The fork of a robot's gripper hangs from two linear rails. On each rail, this part joins the fork to the rail's carriages. Datum: the fork's rear face, and the carriages' underside.

- Two carriages, 44 mm wide and 74 mm long, with their middles 37 and 113 mm behind the fork's face. Each has four M5 threads, 8 mm deep, on a rectangle 32 mm across by 36 mm along.
- The fork is a 15 mm plate, upright and square to the rail. Its top edge reaches 9 mm above the datum.
- Load on the fork: 1,170 N downward, 167 mm behind its face, shared by two rails.
- The screws must be reachable from below and from the front.
- Weight comes off the payload.
- 6,000 a year, two for each gripper.

The part is a plain block, sawn from aluminium 6061-T6 bar, milled flat and square on its top and front, where carriages and fork bear, and then drilled. It is 44 mm wide like the carriages, and 148 mm long, which takes in all eight screws.

Its height comes from the fork's joint. Half the load on a 167 mm lever gives 98 N m, which pulls the fork's lower part away from the block. At 55 mm high there is room for two M10 threads, 11 and 44 mm down. The lower one then takes about 98,000 / 44 = 2.2 kN. The threads are 24 mm deep, since aluminium needs a long hold.

Eight 5.5 mm holes rise to the carriages. They are counterbored 31 mm from below, which leaves 24 mm under the heads. A 30 mm screw then reaches 6 mm into the carriage's 8 mm threads. The M10 holes run down the middle, 6 mm clear of the counterbores.

With its middle where the brief has it, the front carriage would have no gap to the fork: it would end 37 - 74 / 2 = 0 mm behind the fork's face, and the fork's top 9 mm stand before it. The 5.5 mm holes let a carriage sit 0.25 mm too far forward, where it would hold the fork off the block. So all eight holes stand 1 mm further to the rear, 20, 56, 96 and 132 mm behind the fork's face, which leaves a gap of at least 1 - 0.25 = 0.75 mm. The carriages slide on the rail and go with them, so that their middles stand 38 and 114 mm behind that face, in place of the brief's 37 and 113.

The model, in OpenSCAD:

```openscad
// Slide. The fork's rear face is at y = -190 and the carriages' underside at z = -125; +y runs to the rear, and +z up.

$fn = 96;
eps = 0.01;

PITCH_M10 = 1.5;  // ISO 261: coarse
CLEAR_M5 = 5.5;  // ISO 273

SPACER_HIGH = 80;
DECK_THICK = 15;
FORK_Y = -190;

// size 20 profile rail; its front block ends 1 behind the fork's face
RAIL_HIGH = 30;
RAIL_BLOCKS = [-152, -76];

SLIDE_W = 44;
SLIDE_LENGTH = 148;
SLIDE_LOW = -180;

DECK_TOP = -SPACER_HIGH;
DECK_LOW = DECK_TOP - DECK_THICK;
BLOCK_SCREWS = [16, 18];
SLIDE_TOP = DECK_LOW - RAIL_HIGH;
SLIDE_SCREWS = [SLIDE_TOP - 11, SLIDE_LOW + 11];

// A through hole that opens at z = 0 and runs up; seat is a counterbore [diameter, depth].
module drilled(d, depth, seat) {
    translate([0, 0, -eps])
        cylinder(d = d, h = depth + 2 * eps);
    translate([0, 0, -eps])
        cylinder(d = seat[0], h = seat[1] + eps);
}

// A thread that opens at z = 0 and runs up, with its tap drill 3 pitches deeper.
module tapped(d, depth, pitch) {
    translate([0, 0, -eps])
        cylinder(d = d, h = depth + eps);
    translate([0, 0, -eps])
        cylinder(d = d - pitch, h = depth + 3 * pitch + eps);
}

module slide() {
    difference() {
        translate([-SLIDE_W / 2, FORK_Y, SLIDE_LOW])
            cube([SLIDE_W, SLIDE_LENGTH, SLIDE_TOP - SLIDE_LOW]);

        // blocks
        for (y = RAIL_BLOCKS, i = [-1, 1], k = [-1, 1])
            translate([i * BLOCK_SCREWS[0], y + k * BLOCK_SCREWS[1], SLIDE_LOW])
                drilled(CLEAR_M5, SLIDE_TOP - SLIDE_LOW, seat = [9.5, 31]);

        // fork
        for (z = SLIDE_SCREWS)
            translate([0, FORK_Y, z])
                rotate([-90, 0, 0])
                    tapped(10, 24, PITCH_M10);
    }
}

slide();
```
